A satellite antenna has to stand on top of a 12 mm mast on a washing drone, and this part joins the two and holds the cable's socket that the antenna screws onto. The socket has a 6.35 mm thread, 11 mm long, above a hexagon 8 mm across flats and 2.5 high, and is fixed by a nut 2 mm thick; the antenna's thread starts 3 mm above its base, which is 30.2 mm across up to a radome 32.6 mm across that begins 4.2 mm up. Everything is in line with the mast, whose 10 mm bore brings the cable, the load is about 1 N of shaking, and 600 a year must stand rain and bleach.

The antenna is screwed on by hand, so the socket must not turn with it. A hexagonal pocket of 8.4 mm across flats, entered from below, keys the socket. The floor above it is 2.5 mm thick, which leaves 8.5 mm of thread standing up, enough for the nut and 5.5 mm in the antenna.

The antenna's base sits on this floor inside a rim 4 mm high and 30.8 mm in bore, just under the radome, which keeps direct spray off the connector. Outside, the rim is 33 mm across and flares down to a neck of 17.6 mm. Two slots on opposite sides, 3 mm wide and cut from the rim's top right down to the floor, drain it: without them, rain and bleach that creep in through the 0.2 mm gap under the radome would stand 4 mm deep, over the 2 mm nut and up to the antenna's thread. Only what clings in the 0.3 mm round the antenna's base stays until it dries. The base stands right behind the slots, so the connector is still out of direct spray.

The mast is glued 16 mm deep in a 12.2 mm bore with 2.7 mm of wall. At 1 N, PETG is ample, and it lets radio signals through. The cup prints upright, so the bores come out round; the socket's seat is supported through the mast's bore.

The part in build123d (millimetres):

```python
"""Antenna cup. Its floor holds the SMA socket that the antenna screws onto."""

from build123d import *

PLATE = 2.5
MAST_D = 12
CUP_DEPTH = 16
CUP_SEAT = 31
SMALL_HOLE = 6.5
SMA_PORT = (6.35, 8)
RIM_DRAIN = 3  # width of the slots that drain the rim
CUT = Mode.SUBTRACT
AFT = (1, 0, 0)
LEFT = (0, -1, 0)
SIDE = Plane((0, 0, 0), x_dir=AFT, z_dir=LEFT)  # sketch in x and z


def outline(points):
    """A sketch through corners (u, v) or (u, v, radius)."""
    with BuildSketch(mode=Mode.PRIVATE) as sketch:
        corners = [p[:2] for p in points]
        area = sum(a[0] * b[1] - a[1] * b[0] for a, b in zip(corners, corners[1:] + corners[:1]))
        Polygon(*(corners if area > 0 else corners[::-1]), align=None)
        for u, v, radius in (p for p in points if len(p) > 2):
            fillet(sketch.vertices().sort_by_distance((u, v, 0))[0], radius)
    return sketch.sketch


def prism(shape, low, high, plane=Plane.XY, mode=Mode.ADD):
    """Extrudes a sketch, or an outline's corners, between two levels of a plane."""
    sketch = outline(shape) if isinstance(shape, list) else shape
    extrude(plane.offset(low) * sketch, amount=high - low, dir=plane.z_dir, mode=mode)


def hexagon(across_flats):
    with BuildSketch(mode=Mode.PRIVATE) as sketch:
        RegularPolygon(across_flats / 2, 6, major_radius=False)
    return sketch.sketch


def turned(profile, plane=Plane.XY, mode=Mode.ADD):
    """Revolves corners (radius, height) about the plane's normal."""
    revolve(plane.location * (SIDE * outline(profile)), Axis(plane.origin, plane.z_dir), mode=mode)


with BuildPart() as part:
    turned([(MAST_D / 2 + 0.1, 0), (8.8, 0), (8.8, 15, 10), (16.5, 29), (16.5, CUP_SEAT + 4), (15.4, CUP_SEAT + 4), (15.4, CUP_SEAT), (SMALL_HOLE / 2, CUP_SEAT),
            (SMALL_HOLE / 2, CUP_DEPTH + 2), (MAST_D / 2 - 0.5, CUP_DEPTH), (MAST_D / 2 + 0.1, CUP_DEPTH)])
    prism(hexagon(SMA_PORT[1] + 0.4), CUP_DEPTH, CUP_SEAT - PLATE, mode=CUT)
    half = RIM_DRAIN / 2
    prism([(-half, -17), (half, -17), (half, 17), (-half, 17)], CUP_SEAT, CUP_SEAT + 5, mode=CUT)  # one cut, right across, opens both sides of the rim

result = part.part
```
